Side wall of a patrol robot's body, against hose water and knocks. Heights are from the floor; x and y from the robot's middle.

- Belly plate: 720 × 494 mm, corners R45, underside at 262, with a foam seal round it, 4.5 mm thick squeezed to 3. Bars 15 mm high beneath it carry the wall.
- Hood rim: 730 × 504 mm, corners R50, at 451, on foam 3 mm thick squeezed to 2. Its threaded tabs sit at 439: x ±117 and ±275 on each side, y = 0 at each end.
- Nose: live terminals at y ±35, heights 339.5 and 394.5; their block's M5 screws at y ±40, height 367. Docking window 75 × 17 at 299, M3 screws on 110 × 26. Bumper's lead at y 120, height 254.5.
- Front corners: wrap-round lamps, 15.4 high, at 331.
- Tail: hand access behind a 280 × 116 cover at 370; bumper screws at y ±120, height 254.5, its lead at y 105, height 277.
- 50 a year.

A wall with this many openings is cheapest cut flat. I take one strip of 2 mm 5052, about 2.4 m long and 202 mm high, laser cut every opening, roll the four R50 corners and close it with a single weld beside the tail opening. 5052 rolls without cracking and welds well.

The lower edge at 247 lines up with the bottoms of the carrying bars, which are welded inside. The upper edge stops at 449, which leaves the hood's foam its 2 mm.

At the nose, two slots 88 × 18 mm keep air round the live terminals. The tail opening is 244 × 80 mm, which leaves an 18 mm rim under the cover for its seal and six rivet nuts.

The lamp slots cross the front bends, where the strip is weaker and may kink, so those corners need care in rolling. Powder coating follows the welding.

The model, in CadQuery:

```python
"""Skirt."""

import cadquery as cq

BODY_L, BODY_W, BODY_R = 730, 504, 50
SKIRT_Z = 247
SKIRT_TOP = 449
SHEET = 2
NOSE_X, SIDE_Y = BODY_L / 2, BODY_W / 2
SEAM_SCREW_Z, SEAM_SCREW_X = 439, (-275, -117, 117, 275)
SILL_H = 15
LAMP_Z, LAMP_H, LAMP_LEG = 331, 16, 21
RAIL_SPAN = 240
RAIL_LEAD_AT = (105, 277)
RAIL_LEAD_HOLE = 10
CHARGE_Z = 367
CHARGE_H = 82
STRIP_H = 27
STRIP_SCREW_Y = 35
CHARGE_SCREW_Y = 40
TERMINAL_WAY = 18
STRIP_Z = (CHARGE_H - STRIP_H) / 2
DOCK_Z = 299
DOCK_WINDOW = (76, 18)
DOCK_SCREWS = (110, 26)
PANEL_Z, PANEL_W, PANEL_H, PANEL_RIM = 370, 280, 116, 18  # service panel
PANEL_SCREWS = [(y, z) for y in (-131, 0, 131) for z in (-49, 49)]
CLEAR = {2: 2.4, 3: 3.4, 4: 4.5, 5: 5.5, 6: 6.6}
AFT = (1, 0, 0)
FORE = (-1, 0, 0)
RIGHT = (0, 1, 0)
LEFT = (0, -1, 0)

NOSE = cq.Plane(origin=(-NOSE_X, 0, 0), xDir=LEFT, normal=FORE)
TAIL = cq.Plane(origin=(NOSE_X, 0, PANEL_Z), xDir=RIGHT, normal=AFT)


def charging_holes(screw=CLEAR[5]):  # air round the live terminals
    return (
        cq.Workplane(NOSE)
        .center(0, CHARGE_Z)
        .pushPoints([(0, -STRIP_Z), (0, STRIP_Z)])
        .slot2D(2 * STRIP_SCREW_Y + TERMINAL_WAY, TERMINAL_WAY)
        .pushPoints([(-CHARGE_SCREW_Y, 0), (CHARGE_SCREW_Y, 0)])
        .circle(screw / 2)
        .extrude(-SHEET)
    )


def dock_holes(screw=CLEAR[3]):
    face = cq.Workplane(NOSE).center(0, DOCK_Z)
    window = face.rect(*DOCK_WINDOW).extrude(-SHEET).edges("|X").fillet(4)
    screws = (
        cq.Workplane(NOSE)
        .center(0, DOCK_Z)
        .rarray(*DOCK_SCREWS, 2, 2)
        .circle(screw / 2)
        .extrude(-SHEET)
    )
    return window.union(screws)


def make_skirt():
    skirt = (
        cq.Workplane("XY", origin=(0, 0, SKIRT_Z))
        .rect(BODY_L, BODY_W)
        .extrude(SKIRT_TOP - SKIRT_Z)
        .edges("|Z")
        .fillet(BODY_R)
        .faces("|Z")
        .shell(-SHEET)
    )

    side_screws = (
        cq.Workplane("XZ")
        .pushPoints([(x, SEAM_SCREW_Z) for x in SEAM_SCREW_X])
        .circle(CLEAR[4] / 2)
        .extrude(SIDE_Y + 1, both=True)
    )
    end_screws = (
        cq.Workplane("YZ")
        .center(0, SEAM_SCREW_Z)
        .circle(CLEAR[4] / 2)
        .extrude(NOSE_X + 1, both=True)
    )
    skirt = skirt.cut(side_screws).cut(end_screws)

    # lamp bands round the two front corners
    lamps = (
        cq.Workplane("XY", origin=(0, 0, LAMP_Z))
        .pushPoints([(-NOSE_X, -SIDE_Y), (-NOSE_X, SIDE_Y)])
        .rect(2 * (BODY_R + LAMP_LEG), 2 * (BODY_R + LAMP_LEG))
        .extrude(LAMP_H / 2, both=True)
    )
    skirt = skirt.cut(lamps)

    nose_lead = (
        cq.Workplane(NOSE)
        .center(-RAIL_SPAN / 2, SKIRT_Z + SILL_H / 2)
        .circle(CLEAR[6] / 2)  # for the bumper's lead
        .extrude(-SHEET)
    )
    skirt = skirt.cut(charging_holes()).cut(dock_holes()).cut(nose_lead)

    panel_window = (
        cq.Workplane(TAIL)
        .rect(PANEL_W - 2 * PANEL_RIM, PANEL_H - 2 * PANEL_RIM)
        .extrude(-SHEET)
        .edges("|X")
        .fillet(8)
    )
    rail_z = SKIRT_Z + SILL_H / 2 - PANEL_Z
    tail_holes = (
        cq.Workplane(TAIL)
        .pushPoints(PANEL_SCREWS)
        .circle(3)
        .pushPoints([(-RAIL_SPAN / 2, rail_z), (RAIL_SPAN / 2, rail_z)])
        .circle(CLEAR[6] / 2)
        .pushPoints([(RAIL_LEAD_AT[0], RAIL_LEAD_AT[1] - PANEL_Z)])
        .circle(RAIL_LEAD_HOLE / 2)  # for the rear bumper's lead
        .extrude(-SHEET)
    )
    return skirt.cut(panel_window).cut(tail_holes)


result = make_skirt()
```
